On a tilting welding positioner, two 18 mm sleeves with three cables each, the thickest 8 mm, are held at three places in all, and at two of them a free loop swings away from the holder through 180° of tilt. The holder grips the sleeve from both sides, this part being one side, and must let the cables leave at an angle without bending tighter than 60 mm in radius. It mounts on flat metal faces with M5 threads 34 mm apart; spatter reaches it, and with six a machine the need is 360 a year.

Two identical halves make one clamp, so a single milling program serves all 360. Each is a 46 × 44 × 19 mm block of 6061-T6, which spatter does not melt through as it would plastic.

Over the middle 14 mm the groove forms a 17 mm bore, which squeezes the 18 mm sleeve by 0.5 mm a side: enough to hold it without crushing the cables. From there both ends flare on a 60 mm radius to a mouth of about 21 mm, so the sleeve can swing 14° off line on that curve before it reaches the mouth's edge.

Two 5.5 mm holes, 34 mm apart, pass M5 screws through both halves into the face behind. They leave almost 6 mm of metal beside the groove. A ball mill cuts the flare, and the halves are anodised black.

The model, in CadQuery:

```python
"""Cable clamp. One half of a bell-mouthed clamp; the sleeved cables run along y on the face z = 0."""

from math import sqrt
import cadquery as cq

CLEARANCE = {3: 3.4, 5: 5.5, 6: 6.6, 8: 9.0, 10: 11.0}
SLEEVE_D = 18                   # spatter-proof sleeve round a motor's three cables
CLAMP_L = 46
CLAMP_W = 44
CLAMP_T = 19
CLAMP_CORNER_R = 3
CLAMP_SCREW_PITCH = 34
CLAMP_BORE, CLAMP_GRIP = SLEEVE_D - 1, 14
BELL_R = 60                     # both mouths of a clamp; with the sleeve, 8.5 times the thickest cable


def bell(y):
    """Radius of a clamp's bore so far from its middle."""
    return CLAMP_BORE / 2 + BELL_R - sqrt(BELL_R ** 2 - max(abs(y) - CLAMP_GRIP / 2, 0) ** 2)


end, grip = CLAMP_W / 2, CLAMP_GRIP / 2
mid = (end + grip) / 2

bore = (
    cq.Workplane("XY")
    .moveTo(0, -end)
    .lineTo(bell(end), -end)
    .threePointArc((bell(mid), -mid), (bell(grip), -grip))
    .lineTo(bell(grip), grip)
    .threePointArc((bell(mid), mid), (bell(end), end))
    .lineTo(0, end)
    .close()
    .revolve(360, (0, 0), (0, 1))
)

clamp = (
    cq.Workplane("XY")
    .rect(CLAMP_L, CLAMP_W)
    .extrude(-CLAMP_T)
    .edges("|Z")
    .fillet(CLAMP_CORNER_R)
    .faces(">Z")
    .workplane(origin=(0, 0, 0))
    .rarray(CLAMP_SCREW_PITCH, 1, 2, 1)
    .hole(CLEARANCE[5])
    .cut(bore)
)

result = clamp
```
